This part holds the root of a drone's arm between two hub plates that lie 32 mm apart. The arm's root is a 28 mm aluminium tube midway between them. Measured from the part's centre along the tube, the tube's inner end sits 16 mm inboard, and wires leave it there through a nylon snap bush made for a 22 mm hole in a 2 mm wall. Both plates have 3.4 mm holes for M3 screws at 13.5 mm along and 17 mm across, each way. The lower plate also has 3 mm pin holes 17 mm to each side of the centre.

The rotor lifts with 36 N, 458 mm out. At two of the six places a leg hangs below and can add a 49 N m twist about the tube. The tube must be aimed truly and stay replaceable. We need 360 a year.

The clamp must grip a thin tube all round, aim it, and join two plates. I mill it from 6061 as a block 36 x 40 x 32 mm.

The bore is 28.05 mm, which leaves 2 mm of metal above and below the tube. It stops at a 2 mm lip with a 22 mm hole, so the tube has a definite end position and the bush has its wall. Rotor lift makes 36 × 0.458 = 16.5 N m, which the bore spreads over 34 mm of tube.

A 2 mm slit opens one side only. The upper half has 3.4 mm clearance holes and the lower half M3 threads, so the upper plate's own screws draw the slit shut. No separate pinch screw is needed. Two 3 mm pin holes in the underside fix the direction, which screws in clearance holes would not. An 18 x 24 mm window through both sides takes out weight between the screws.

CAD program (OpenSCAD, mm):

```openscad
// Root clamp. Its origin lies on the arm's axis. The four screws of the upper plate draw its slit shut.

$fn = 96;

CLEAR = 3.4;  // M3
PIN_D = 3;  // ISO 8752 spring pins, in drilled holes
LEAD_IN = 0.5;
STUB_D = 28;
CLAMP_L = 36;
CLAMP_W = 40;
CLAMP_H = 32;
CLAMP_BORE = STUB_D + 0.05;
CLAMP_LIP = [22, 2];  // the tube stops on the lip: bore, thickness
CLAMP_WINDOW = [18, 24];
CLAMP_WINDOW_R = 4.5;
CLAMP_BOLT_Y = 17;
CLAMP_BOLTS = [for (x = [-13.5, 13.5], y = [-CLAMP_BOLT_Y, CLAMP_BOLT_Y]) [x, y]];
CLAMP_PINS = [[0, -CLAMP_BOLT_Y], [0, CLAMP_BOLT_Y]];  // they aim the arm
SLIT = 2;
eps = 0.01;

// Round rods, from z0 to z1.
module rods(d, z0, z1, at = [[0, 0]]) {
    for (p = at)
        translate([p[0], p[1], z0])
            cylinder(d = d, h = z1 - z0);
}

// A 45 degree chamfer on the mouth of a hole that opens upward at z.
module lead_in(d, z, size = LEAD_IN) {
    translate([0, 0, z - size])
        cylinder(r1 = d / 2, r2 = d / 2 + size + eps, h = size + eps);
}

module rounded_rectangle(size, r) {
    offset(r = r)
        square([size[0] - 2 * r, size[1] - 2 * r], center = true);
}

module clamp() {
    difference() {
        cube([CLAMP_L, CLAMP_W, CLAMP_H], center = true);

        // bore along x, with its lip
        rotate([90, 0, 90]) {
            rods(CLAMP_BORE, CLAMP_LIP[1] - CLAMP_L / 2, CLAMP_L);
            lead_in(CLAMP_BORE, CLAMP_L / 2);
            rods(CLAMP_LIP[0], -CLAMP_L, 0);
        }

        // window
        rotate([90, 0, 0])
            linear_extrude(height = 2 * CLAMP_W, center = true)
                rounded_rectangle(CLAMP_WINDOW, CLAMP_WINDOW_R);

        // slit, on the +y side only
        translate([-CLAMP_L / 2 - eps, 0, -SLIT / 2])
            cube([CLAMP_L + 2 * eps, CLAMP_W, SLIT]);

        // screws and pins
        rods(CLEAR, 0, CLAMP_H, CLAMP_BOLTS);
        rods(3, -CLAMP_H, eps, CLAMP_BOLTS);
        rods(PIN_D, -CLAMP_H, 0, CLAMP_PINS);
    }
}

clamp();
```
